A drill press user reads the remaining drilling depth from this scale, which is glued round a dial on the feed shaft. The dial has a seat 56.8 mm in diameter and 9 mm wide, sunk 0.6 mm below a 58 mm rim; a fixed pointer stands beside it. At the set depth a 5 mm wide lug in the dial meets a fixed 4 mm stop pin, 23.5 mm from the shaft's axis and a quarter turn from the pointer; the scale must then read zero. The shaft's pinion has a pitch radius of 10.5 mm, and the full stroke is 60 mm. The strip is turned to its place on the dial before the glue sets. It carries no load, but fingers, oil and metal chips rub over it for years. One per machine, 5,000 a year.

One millimetre of stroke turns the dial by 1 / 10.5 rad, or 5.46°. On a 58 mm circle that spaces the marks 2.8 mm apart, wide enough to judge half a millimetre by eye.

There are 61 marks, from 0 to 60. They are 3 mm long, and every fifth one is 5 mm. All start at one edge, where the pointer is read. Printed marks would rub off, so these are engraved, 0.3 mm wide and 0.3 mm deep, in 0.61 mm aluminium sheet. That thickness also fills the seat flush with the rim.

Without figures, the long marks would all look alike. With 20 mm left, the zero is 109° from the pointer, round the back of the dial, so the user couldn't count from it. Every tenth mark therefore has its number, from 0 to 60, engraved 2 mm high in strokes as wide and deep as the marks. At the pointer the numbers stand upright for a user in front of the machine. Two figures side by side are 2.6 mm wide. The long marks leave 4 mm free, so a number stands 0.85 mm clear of its mark and 0.55 mm from the strip's edge.

The laser engraves and cuts the strip while it is flat; then it is rolled to the seat's diameter and anodised black. That blackens the marks and figures too, so they must then be filled with white paint and the face wiped clean; down in the grooves, the paint is safe from fingers and chips. The strip covers 348° and leaves a gap of about 6 mm, so its ends never meet and lift. The zero stands 5° in from one end.

The part in CadQuery (millimetres):

```python
"""Depth scale. One tick for each millimetre that the quill has left to go, and a number at every tenth; the zero reaches the pointer as the dial's lug meets the stop pin."""

import math
import cadquery as cq

MODULE = 1.5
STROKE = 60
SCALE_T = 0.61
TICK_W, TICK_DEPTH = 0.3, 0.3
FIGURE_STEP, FIGURE_PITCH, FIGURE_Z = (0.8, 0.85), 1.5, 6  # between the middles of strokes, across and up; from figure to figure; the first stroke's middle
BARS = {"a": ((0, 2), (1, 2)), "b": ((1, 1), (1, 2)), "c": ((1, 0), (1, 1)), "d": ((0, 0), (1, 0)), "e": ((0, 0), (0, 1)), "f": ((0, 1), (0, 2)), "g": ((0, 1), (1, 1))}
FIGURES = ("abcdef", "bc", "abdeg", "abcdg", "bcfg", "acdfg", "acdefg")  # 0 to 6, each of straight strokes
FEED_TEETH = 14
FEED_R = MODULE * FEED_TEETH / 2
FEED_TURN = math.degrees(STROKE / FEED_R)
DIAL_D = 58
DIAL_BAND = 9
STOP_R = 23.5
STOP_PIN_D = 4
STOP_LUG_W = 5
STOP_ANGLE = math.degrees(math.asin((STOP_PIN_D + STOP_LUG_W) / 2 / STOP_R))


def inset(span, by):
    return span[0] + by, span[1] - by


def scale_band(r, width, angles, ticks):
    """A rolled strip about z with engraved ticks (angle, length) that start at its edge on z = 0."""
    band = (
        cq.Workplane("XZ")
        .polyline([(r, 0), (r + SCALE_T, 0), (r + SCALE_T, width), (r, width)])
        .close()
        .revolve(angles[1] - angles[0], (0, 0), (0, 1))
        .rotate((0, 0, 0), (0, 0, 1), angles[0])
    )
    for angle, length in ticks:
        tick = (
            cq.Workplane("XY", origin=(r + SCALE_T - TICK_DEPTH, 0, 0))
            .box(1 - SCALE_T + TICK_DEPTH, TICK_W, length, centered=(False, True, False))
            .rotate((0, 0, 0), (0, 0, 1), angle)
        )
        band = band.cut(tick)
    return band


def numbered(band, r, numbers):
    """Engraves numbers (angle, number) beyond the ticks, upright for a reader who has the ticks on the left."""
    across, up = FIGURE_STEP
    for angle, number in numbers:
        for place, figure in enumerate(str(number)):
            for bar in FIGURES[int(figure)]:
                (u0, v0), (u1, v1) = BARS[bar]
                y, z = (1 - (v0 + v1) / 2) * up, FIGURE_Z + place * FIGURE_PITCH + (u0 + u1) / 2 * across
                stroke = (
                    cq.Workplane("XY", origin=(r + SCALE_T - TICK_DEPTH, y, z))
                    .box(1 - SCALE_T + TICK_DEPTH, (v1 - v0) * up + TICK_W, (u1 - u0) * across + TICK_W, centered=(False, True, True))
                    .rotate((0, 0, 0), (0, 0, 1), angle)
                )
                band = band.cut(stroke)
    return band


DIAL_TURN = 360 - 2 * STOP_ANGLE
DIAL_ZERO = 180 - DIAL_TURN
DEPTH_BAND = dict(r=DIAL_D / 2 - SCALE_T, width=DIAL_BAND, angles=inset((DIAL_ZERO, 180), -5), ticks=[(DIAL_ZERO + FEED_TURN * k / STROKE, 3 if k % 5 else 5) for k in range(STROKE + 1)])

DEPTH_NUMBERS = [(DIAL_ZERO + FEED_TURN * k / STROKE, k) for k in range(0, STROKE + 1, 10)]

result = numbered(scale_band(**DEPTH_BAND), DEPTH_BAND["r"], DEPTH_NUMBERS)
```
